Design the rubber that makes a steel vane airtight in its chamber, at up to 1.0 MPa from either side, over swings of 240°. The chamber is 34 mm in bore and 27 mm long, with 3 mm corners and flat end walls; the steel is a 9.5 mm hub with a vane 4 mm thick whose edges stay 1.8 mm from the walls. A fixed partition's seal slides on the hub at 11.5 mm diameter, so that surface must be smooth along its length; everything is greased, oil mist and 60 °C occur, and 3,000 are made a year.

A loose seal would need grooves in a thin vane and would leak at the hub. I mould nitrile of 70 Shore A round the primed steel, so that it bonds to vane and hub as one skin, 1 mm thick on their sides. The mould opens along the shaft. A flat seam would ring the hub's sliding surface, as the vane's round corners keep it from lying at the hub's end. So the seam follows the rim of one hub end, then slopes down the vane's sides and crosses the tip below the round corner, where its flash is trimmed off the lips.

Two V-shaped lips run round the vane's edge, 2.2 mm apart, so the second still seals if the first is nicked. They are 0.25 mm oversize over 2.0 mm of room, since the steel's rounded edge falls away 0.2 mm beneath them: a squeeze of 0.25 / 2.25 = 11%. Each crest is only 0.3 mm wide to limit friction. Beside the lips the rubber stays 0.6 mm clear of the walls, which gives them room to spread.

The hub's ends must seal too. Each carries a narrow bead, also 0.25 mm oversize, with the rubber inside it set back from the end wall.

CAD program (build123d, mm):

```python
"""Vane seal. Rubber bonded over hub and vane, drawn as moulded: its lips and the beads on the hub's ends are squeezed in the chamber."""

from math import hypot, radians, sqrt, tan
from build123d import *

SQUEEZE = 0.25  # by which moulded seals are larger than their room
BODY_L = 40
BORE_D = 34
CHAMBER_L = 27
CHAMBER_Z = 4  # its rear wall
CHAMBER_MID = CHAMBER_Z + CHAMBER_L / 2
CORNER_R = 3
CARRIER_L = 2.5
BACKUP_T = 0.5
BEARING_GAP = 0.2  # to the back-up ring
BEARING_Z = CARRIER_L + BACKUP_T + BEARING_GAP  # from the chamber's end wall
SHAFT_D = 8
SHAFT_G6 = 7.985  # 8 g6 once it is plated; it slides into the bearings
SHAFT_OUT = 22
SHAFT_REAR = 13
SHAFT_TIP = BODY_L + SHAFT_OUT - CHAMBER_MID
SHAFT_TAIL = SHAFT_REAR + CHAMBER_MID
SHAFT_CHAMFER = 0.5
FLAT_DEPTH, FLAT_L, REAR_FLAT_L = 1, 12, 8
FLAT_ANGLE = -8  # from the vane
FLAT_X = SHAFT_D / 2 - FLAT_DEPTH
CENTRE_HOLE_D = 2.5  # 60 degree centres for turning and grinding
LAND_D = 9.5  # under the O-rings and under the hub's rubber
LAND_Z = CHAMBER_L / 2 - 1  # where the ground lands begin
SHOULDER_D, RAMP_L = 8.9, 1  # a 17 degree lead-in that starts clear of the O-ring in its gland
END_PLAY = 0.1
SHOULDER = CHAMBER_L / 2 + BEARING_Z - END_PLAY / 2
CORE_T = 4  # steel of the vane
CORE_GAP = 1.8  # from the steel vane to the chamber's walls
CORE_EDGE_R, CORE_CORNER_R, CORE_ROOT_R, FORGE_DRAFT = 1.5, 2.5, 3, 7
HUB_D, VANE_T = 11.5, 6  # over the rubber
HUB_RELIEF = 0.2  # inside the bead on each end of the hub
VANE_GAP = 0.6  # beside the lips
VANE_LIP_Y, VANE_LIP_CREST, VANE_LIP_FOOT, VANE_LIP_SLOPE = 1.1, 0.3, 1.7, 60  # two V lips


def point_length(d, angle=140):
    return d / 2 / tan(radians(angle / 2))


def half_section(points):
    """A sketch of (radius, z) corners, to be revolved about Z; a third number rounds that corner."""
    with BuildSketch(Plane.XZ) as section:
        with BuildLine():
            Polyline(*[p[:2] for p in points], close=True)
        make_face()
        for r, z, radius in (p for p in points if len(p) == 3):
            fillet(section.vertices().sort_by_distance((r, z, 0))[0], radius)
    return section.sketch


def swept_room(gap, inner_r=0):
    """The chamber about its middle, smaller by gap at the bore and at both end walls."""
    r, z, corner = BORE_D / 2 - gap, CHAMBER_L / 2 - gap, CORNER_R - gap
    with BuildPart() as room:
        revolve(half_section([(inner_r, -z), (r, -z, corner), (r, z, corner), (inner_r, z)]), Axis.Z)
    return room.part


def shaft_end(length):
    """(radius, z) along one end of the shaft, from the hub to the tip."""
    r, land = SHAFT_G6 / 2, LAND_D / 2
    return [(land, LAND_Z), (land, SHOULDER - RAMP_L), (SHOULDER_D / 2, SHOULDER), (r, SHOULDER), (r, length - SHAFT_CHAMFER), (r - SHAFT_CHAMFER, length)]


def forged_vane():
    """The steel vane along +X, drafted from the dies' parting at y = 0, with a radius at its root."""
    reach, half = BORE_D / 2 - CORE_GAP, CHAMBER_L / 2 - CORE_GAP
    root_y = CORE_T / 2 + CORE_ROOT_R
    root_x = sqrt((LAND_D / 2 + CORE_ROOT_R) ** 2 - root_y ** 2)
    outline = half_section([(0, -half), (reach, -half, CORE_CORNER_R), (reach, half, CORE_CORNER_R), (0, half)])
    with BuildPart() as root:
        with BuildSketch():
            Rectangle(root_x, LAND_D * root_y / hypot(root_x, root_y), align=(Align.MIN, Align.CENTER))
            with Locations((root_x, root_y), (root_x, -root_y)):
                Circle(CORE_ROOT_R, mode=Mode.SUBTRACT)
        extrude(amount=half, both=True)
        with BuildSketch(Plane.XZ):
            Rectangle(BORE_D, 2 * (half - CORE_EDGE_R))
        extrude(amount=LAND_D / 2, both=True, taper=2 * FORGE_DRAFT, mode=Mode.INTERSECT)
    with BuildPart() as vane:
        extrude(outline, amount=CORE_T / 2, both=True, taper=FORGE_DRAFT)
        fillet(vane.faces().filter_by(Plane.XZ).edges().filter_by(lambda edge: edge.center().X > 1), CORE_EDGE_R)
        add(root.part)
    return vane.part


def make_vane_shaft():
    """z = 0 is the middle of the chamber; the vane faces +X."""
    vane, centre = forged_vane(), point_length(CENTRE_HOLE_D, 60)
    front, rear = ([*shaft_end(end)[1:], (CENTRE_HOLE_D / 2, end), (0, end - centre)] for end in (SHAFT_TIP, SHAFT_TAIL))
    with BuildPart() as shaft:
        revolve(half_section([(r, -z) for r, z in reversed(rear)] + front), Axis.Z)
        add(vane)
        for z, length in ((SHAFT_TIP, FLAT_L), (-SHAFT_TAIL, REAR_FLAT_L)):
            with Locations(Rot(0, 0, FLAT_ANGLE) * Pos(FLAT_X, 0, z)):
                Box(2 * FLAT_DEPTH, SHAFT_D, 2 * length, align=(Align.MIN, Align.CENTER, Align.CENTER), mode=Mode.SUBTRACT)
    return shaft.part


steel, coat_room = make_vane_shaft(), swept_room(VANE_GAP)
reach, half, corner = BORE_D / 2 + SQUEEZE, CHAMBER_L / 2 + SQUEEZE, CORNER_R + SQUEEZE
crest = half_section([(0, -half), (reach, -half, corner), (reach, half, corner), (0, half)])
bead = [(LAND_D / 2, CHAMBER_L / 2 - HUB_RELIEF), (HUB_D / 2 - VANE_LIP_CREST, half), (HUB_D / 2, half)]
with BuildPart() as lip:
    extrude(crest, amount=VANE_LIP_CREST / 2, both=True)
    for side in lip.faces().filter_by(Plane.XZ):
        extrude(side, amount=(VANE_LIP_FOOT - VANE_LIP_CREST) / 2, taper=VANE_LIP_SLOPE)
with BuildPart() as seal:
    Box(BORE_D, VANE_T, BODY_L, align=(Align.MIN, Align.CENTER, Align.CENTER))
    add(coat_room, mode=Mode.INTERSECT)
    with Locations((0, VANE_LIP_Y), (0, -VANE_LIP_Y)):
        add(lip.part)
    Cylinder(HUB_D / 2, BODY_L, mode=Mode.SUBTRACT)
    revolve(half_section(bead + [(r, -z) for r, z in reversed(bead)]), Axis.Z)
    add(steel, mode=Mode.SUBTRACT)

result = seal.part
```
